- Carries the two lower pivots of a table's lift hinge on a bin wall, and stops the hinge when it is open. The same part must fit the left and the right wall.
- Datum: the midpoint between the pivots, on the wall's face. The pivots are 70 mm apart on a level line.
- Rivets with 6 mm tails hold the arms. Their seat is 10 mm from the wall, and each tail's set head needs 8.5 x 1.5 mm behind the seat.
- The stop is a 14 mm sleeve on one arm, 8 to 12.5 mm from the wall. Open, its centre is 30.5 mm to the side away from the sitter and 42.8 mm up. It swings down from there, 43 mm from its pivot. Its pin's head reaches to 6.4 mm from the wall.
- Loads, in two cases. A sitter leans on the raised top: 455 N down on the sitter's pivot with 335 N up on the other, and 140 N on the stop. The raised top is pulled: 420 N on the stop. The stop is pushed toward the sitter, and the pivots the other way, with 140 N and 345 N in all.
- The wall is 15 mm wood-based board.
- 40,000 a year.

One die for both walls means a bracket that is symmetrical about its middle. I stamp it from 2 mm DC01 steel as a hat section, and electrocoat it black.

The bridge stands 8 mm off the wall, which puts its outer face at 10 mm and leaves room for the rivets' set heads. Two 6.2 mm holes take the tails.

A lug 47 mm wide rises from the bridge to 48 mm above the pivots. Its edge meets the sleeve, and the other edge does the same job on the opposite wall. The bridge itself ends 30 mm above the pivots, so the swinging sleeve clears its corner by about 1.5 mm.

The feet lie flat and spread the bracket to 176 mm. Eight screws share the load, at 60 and 80 mm from the middle. When a sitter leans on the top, the pivots' loads make 790 N x 35 mm = 28 Nm. With the stop's 6 Nm, this puts about 80 N of shear on the worst of them. Pan heads stay below 5 mm, under the passing pin.

CAD program (FreeCAD, mm):

```python
"""Wall bracket. A hat section that serves either side, with the stop's lug on its bridge; z = 0 lies on the wall."""

from math import radians, sin

import FreeCAD as App
import Part
from FreeCAD import Vector

HINGE_HOLE = 4
CORNER = 4
SHEET, BEND_R = 2, 1.5
HINGE_Y, PITCH = 110, 70  # the middle between the lower pivots, from the middle of the wall
BRACKET_L, BRACKET_H, BRACKET_UP, BRIDGE_L, STAND_OFF = 176, 50, 5, 102, 8
BRACKET_SCREW_X, BRACKET_SCREW_PITCH = (-80, -60, 60, 80), 34
LEAN = 8.5
CRANK = 2.5  # the shank of the arm with the stop leans this much less than LEAN
STOP_AT, LUG_H = 43, 48  # opening stop: a sleeved pin on the arm away from the sitter meets a lug down in the bin, away from fingers
SLEEVE_D = 14
TAIL_HOLE = 6.2
SIDES = (-1, 1)
STOP_PIN_Y = HINGE_Y - PITCH / 2 + STOP_AT * sin(radians(LEAN - CRANK))
LUG_W = 2 * (HINGE_Y - STOP_PIN_Y) - SLEEVE_D
BRACKET_HOLES = [(x, BRACKET_UP + s * BRACKET_SCREW_PITCH / 2) for x in BRACKET_SCREW_X for s in SIDES]
TOP = STAND_OFF + SHEET
WEB_IN, WEB_OUT = (BRIDGE_L - SHEET) / 2, (BRIDGE_L + SHEET) / 2
HALF_HAT = [
    (WEB_IN, STAND_OFF),
    (WEB_IN, 0),
    (BRACKET_L / 2, 0),
    (BRACKET_L / 2, SHEET),
    (WEB_OUT, SHEET),
    (WEB_OUT, TOP),
]
HAT = HALF_HAT + [(-x, z) for x, z in HALF_HAT[::-1]]
Y_AXIS, Z_AXIS = Vector(0, 1, 0), Vector(0, 0, 1)


def fillet_edges(shape, radius, axis, wanted):
    """Fillet the straight edges along axis whose middle is wanted."""
    edges = [
        e
        for e in shape.Edges
        if isinstance(e.Curve, Part.Line)
        and abs(e.tangentAt(e.FirstParameter).dot(axis)) > 0.999
        and wanted(e.CenterOfMass)
    ]
    return shape.makeFillet(radius, edges)


# hat section, with the insides of the bends first, then their outsides
points = [Vector(x, BRACKET_UP - BRACKET_H / 2, z) for x, z in HAT]
bracket = Part.Face(Part.makePolygon(points + points[:1])).extrude(Vector(0, BRACKET_H, 0))
bracket = fillet_edges(
    bracket, BEND_R, Y_AXIS, lambda c: abs(c.x) < WEB_OUT + 1 and SHEET / 2 < c.z < TOP - SHEET / 2
)
bracket = fillet_edges(
    bracket, BEND_R + SHEET, Y_AXIS, lambda c: abs(c.x) < WEB_OUT + 1 and not SHEET / 2 < c.z < TOP - SHEET / 2
)
bracket = fillet_edges(bracket, CORNER, Z_AXIS, lambda c: abs(c.x) > BRACKET_L / 2 - 1)

# lug, rounded at its tip and where it leaves the bridge
lug = Part.makeBox(LUG_W, LUG_H, SHEET, Vector(-LUG_W / 2, 0, STAND_OFF))
bracket = bracket.fuse(lug).removeSplitter()
bracket = fillet_edges(bracket, CORNER, Z_AXIS, lambda c: abs(c.x) < LUG_W / 2 + 1)

# holes
screw_holes = [Part.makeCylinder(HINGE_HOLE / 2, TOP, Vector(x, y, 0)) for x, y in BRACKET_HOLES]
tail_holes = [Part.makeCylinder(TAIL_HOLE / 2, TOP, Vector(s * PITCH / 2, 0, 0)) for s in SIDES]

result = bracket.cut(screw_holes + tail_holes)
Part.show(result)
```
